This knob under a clip-on light meter turns with the camera's shutter dial and drives a pinion. 10,000 a year. Heights are from the case's underside, on the knob's axis.

- Camera dial: top at −7.5, with a notch at 5.5 mm radius. A 2 × 6 mm pin in the knob enters it.
- The knob moves 2 mm: raised, its pin must clear the dial; lowered, it must enter at least 1 mm. It can be lifted until it touches the case.
- Pinion hole: 4.55 mm round, flats 3.25 mm apart, from 8.0 to 13.2. The knob slides in it, and must drive at every height.
- An M2 screw with a 4 mm head, in the shaft's end, stops on the pinion at 13.2 when lowered.
- A 1 mm cross pin rests on a ledge at 6.5 when raised.
- A 5.8 mm spring presses the knob down from a shelf at 3.2, which has a 4.7 mm hole with a slot that lets the cross pin through.
- Finger torque to 0.15 N m; the case end above has a 10.5 mm radius.

Grip and shaft must share one axis, and both pin holes are placed from it, so I turn the knob and shaft in one piece from C360 brass. The 21 mm rim matches the case end and is knurled. Satin chrome protects it from sweat.

The head is 5 mm thick. Raised, its top is 0.3 mm below the case and its underside at −5.3. With the pin 1.7 mm out, the tip is at −7.0 and clears the dial by 0.5 mm. Lowered, it enters by 1.5 mm. The pin is pressed into a 1.98 mm hole.

The 4.5 mm shaft is 15.5 mm long, so its end reaches 13.2 when lowered, where the screw's head stops it. Flats 3.2 mm apart cover the last 7.6 mm. They fill the pinion's hole when lowered, and still start 0.1 mm below it when the knob is lifted against the case, so the round part never jams.

The cross hole is 7.3 mm above the head, just below the flats. That puts the pin on the ledge when raised.

CAD program (CadQuery, mm):

```python
"""Coupling knob. The part's z = 0 is the top of its head, which lies 0.3 below the case's underside when raised.
BOTTOM, SHAFT_TOP, LEDGE_Z, KNOB_Z and LATCH_Z count from the case's top face, 18 above its underside."""

import cadquery as cq

NOSE_R = 10.5
BOTTOM = -18
KNOB_D = 2 * NOSE_R
KNOB_H = 5
OVERLIFT = 0.3
PIN_R = 5.5
SHAFT_D = 4.5
SHAFT_FLATS = 3.2
SHAFT_TOP = -2.8
FLATS_L = 7.6
LATCH_D = 1
LEDGE_Z = -11.5
KNOB_Z = BOTTOM - OVERLIFT
LATCH_Z = LEDGE_Z + LATCH_D / 2

rim, shaft, top = KNOB_D / 2, SHAFT_D / 2, SHAFT_TOP - KNOB_Z

knob = (
    cq.Workplane("XZ")
    .polyline([
        (0, -KNOB_H),
        (rim - 0.5, -KNOB_H),
        (rim, 0.5 - KNOB_H),
        (rim, -0.5),
        (rim - 0.5, 0),
        (shaft, 0),
        (shaft, top),
        (0, top),
    ])  # the rim's knurl is drawn plain
    .close()
    .revolve(360, (0, 0), (0, 1))
)

# two flats on the shaft
flat_y = (SHAFT_FLATS + SHAFT_D) / 2
flats = (
    cq.Workplane("XY", origin=(0, 0, top))
    .pushPoints([(0, flat_y), (0, -flat_y)])
    .rect(2 * SHAFT_D, SHAFT_D)
    .extrude(-FLATS_L)
)
knob = knob.cut(flats)

# stepped bore in the shaft, and the pin hole through the knob
knob = knob.faces(">Z").workplane(origin=(0, 0, top)).hole(2, 5)
knob = knob.faces(">Z").workplane(origin=(0, 0, top)).hole(1.6, 6.2)
knob = (
    knob.faces(">Z")
    .workplane(origin=(0, 0, top))
    .pushPoints([(0, PIN_R)])
    .hole(1.98)
)

# latch hole across the shaft
latch = (
    cq.Workplane("YZ", origin=(0, 0, LATCH_Z - KNOB_Z))
    .circle(LATCH_D / 2)
    .extrude(SHAFT_D, both=True)
)

result = knob.cut(latch)
```
